A drone's rotor boom is a round tube that hangs from the wing on two vertical M6 bolts. The bolt holes weaken it, and a bolt head or spacer has no flat to sit on. A reinforcing piece is needed at each bolt, four per aircraft, 160 a year.

- Tube: aluminium, 28.575 mm outside, 1.2 mm wall, level, with a 9.6 mm hole straight through from top to bottom.
- A sleeve of 9.525 mm outside diameter lines this hole and takes the bolt's clamping force. It can be cut to any length.
- Above stands a round spacer of 14.287 mm with a 0.5 mm chamfer; below, a washer of 12 mm.
- A fairing encloses everything within a 57 mm circle about the tube's axis.
- The tube bends by 46 N m at the hole. With one rotor at full thrust, the spacer presses with 350 N.
- Outdoors, behind a fairing that is not watertight.

The hole takes away the tube's top and bottom fibres, where bending is greatest. A collar bonded round the tube puts metal back there.

It is a 34 mm square with 10 mm corner radii, bored 28.7 mm and 24 mm long. The bore leaves about 0.06 mm a side for adhesive. Above and below the tube the wall is 2.65 mm, more than twice the tube's own. The length leaves 7.2 mm of bond on each side of the hole.

The corner radii leave flats 14 mm wide. The spacer's chamfered end is 13.3 mm across and the washer 12 mm, so both sit fully on a flat. Across its corners the collar is about 40 mm, well inside the fairing.

A 9.6 mm cross hole continues the tube's, and the sleeve is cut to 34 mm, flush with both flats.

The piece is milled from 6061-T6 in two set-ups, cross-drilled in a jig and left bare. 6061 stands the weather without anodising, and a sealed anodic film would weaken the bond.

The model, in CadQuery:

```python
"""Boom collar. Gives spacer and washer a flat seat, and bridges the tube's cross hole."""

import cadquery as cq

COLLAR_L = 24
COLLAR_R = 17
COLLAR_BORE = 28.7
CRUSH_HOLE = 9.6

# a collar's pad faces +y; the tube runs along z
result = (
    cq.Workplane("XY")
    .box(2 * COLLAR_R, 2 * COLLAR_R, COLLAR_L)
    .edges("|Z")
    .fillet(10)
    .faces(">Z")
    .workplane(origin=(0, 0, 0))
    .hole(COLLAR_BORE)
    .faces(">Y")
    .workplane(origin=(0, 0, 0))
    .hole(CRUSH_HOLE)
)
```
